A floor stand for an outdoor display figure has two parallel side rails. This beam joins them and carries the rear of the two posts that hold up the figure.

- The side rails are 50 mm high and their inner faces are 510 mm apart. The beam's top must be level with theirs.
- Datum: the middle of the beam. A post of 33.7 mm diameter stands on top at 0. A 44 mm wide plate for the cable socket stands across the top 95 mm to the left.
- Worst loads from the post: 1.8 kN downward or, in a second case, a tipping moment of 250 N m along the beam.
- The stand lives in the rain, and both ends will be closed by the side rails.
- 12 a year.

The beam has to fill a 510 mm gap, match 50 mm rails and carry a 33.7 mm post and a 44 mm plate on top. A 50 × 50 mm square tube in S355 does all of that with two square saw cuts, and it welds straight to the rails. Its wall is 3 mm thick, for the sake of the top under the post.

Taken as simply supported, 1.8 kN at the middle gives 1,800 × 510 / 4 = 230 N m. At the weakest section, through the drain hole, that is about 32 MPa against a yield of 355 MPa. The tipping moment splits between the two halves, 125 N m each, and asks less. So the beam as a whole would be strong enough with a 2 mm wall too, at about 44 MPa.

Its top wall under the post would not. The tipping moment bends that wall locally, and by the yield-line formula for a round post on a square tube, 2 mm would give way at 355 × 2² × 33.7 × 6.31 × π / 4 = 237,000 N mm, or 237 N m. (The 6.31 follows from the post's share of the width, 33.7 / 50.) That is 5% short of the 250 N m, before any margin. A 3 mm wall bears (3 / 2)² = 2.25 times as much, about 530 N m, which is 2.1 times the tipping moment. Its corners, rounded to 6 mm, leave 38 mm of the top flat. The post fits on that, and at the two ends of the socket plate's foot the weld fills a gap of up to 0.8 mm.

Once welded in, the tube is a closed hollow. One 6 mm hole in the underside, at the middle, lets air out during welding and water out afterwards. The top stays unbroken under the post.

The model, in build123d:

```python
"""Cross rail."""

import math
from collections import namedtuple
from build123d import *

TUBE, TUBE_WALL = 50, 3  # square tube; a 2 mm wall would yield under the tipping post
STAND_WIDTH = 610
VENT = 6  # lets air and water out of welded hollows
RAIL_Y = (STAND_WIDTH - TUBE) / 2
PITCH = {3: 0.5, 4: 0.7, 5: 0.8, 6: 1, 8: 1.25, 10: 1.5}


def tan(degrees):
    return math.tan(math.radians(degrees))


FLIP = Rot(180, 0, 0)
TOP = (Align.CENTER, Align.CENTER, Align.MAX)


def mitred_plan(start, end, reach):
    """Seen from above, the outline between two end cuts, each a distance and a slant; a slant above zero makes that end longer on the side of +Y."""
    (a, first), (b, last) = start, end
    return [(a + reach * tan(first), -reach), (b - reach * tan(last), -reach), (b + reach * tan(last), reach), (a - reach * tan(first), reach)]


Bore = namedtuple("Bore", "at d depth kind sink", defaults=["clear", 0])


def drilled(bores):
    """Inside BuildPart: cuts a list of holes. Threads are plain, at their major diameter."""
    holes = [bore.at * Cylinder(bore.d / 2, bore.depth, align=TOP, mode=Mode.PRIVATE) for bore in bores]
    # In a blind hole the drill goes three pitches deeper than the tap.
    pilots = [bore.at * Cylinder((bore.d - PITCH[bore.d]) / 2, bore.depth + 3 * PITCH[bore.d], align=TOP, mode=Mode.PRIVATE) for bore in bores if bore.kind == "blind"]
    sinks = [bore.at * Cone(bore.d / 2, bore.sink / 2, (bore.sink - bore.d) / 2, align=TOP, mode=Mode.PRIVATE) for bore in bores if bore.sink]
    for tools in filter(None, (holes, pilots, sinks)):
        add(tools, mode=Mode.SUBTRACT)


RAIL_DRAIN = Bore(Pos(0, 0, -TUBE / 2) * FLIP, VENT, 2 * TUBE_WALL)  # under a rail's middle
CROSS_RAIL_BORES = [RAIL_DRAIN]
size = TUBE
wall = TUBE_WALL
start = TUBE / 2 - RAIL_Y
end = RAIL_Y - TUBE / 2
slants = (0, 0)
bores = CROSS_RAIL_BORES

corner = 2 * wall
with BuildPart() as tube:
    with BuildSketch(Plane.YZ.offset(start - size)):
        RectangleRounded(size, size, corner)
        RectangleRounded(size - 2 * wall, size - 2 * wall, corner - wall, mode=Mode.SUBTRACT)
    extrude(amount=end - start + 2 * size)
    with BuildSketch():
        Polygon(*mitred_plan(*zip((start, end), slants), size), align=None)
    extrude(amount=size, both=True, mode=Mode.INTERSECT)
    drilled(bores)

result = tube.part
```
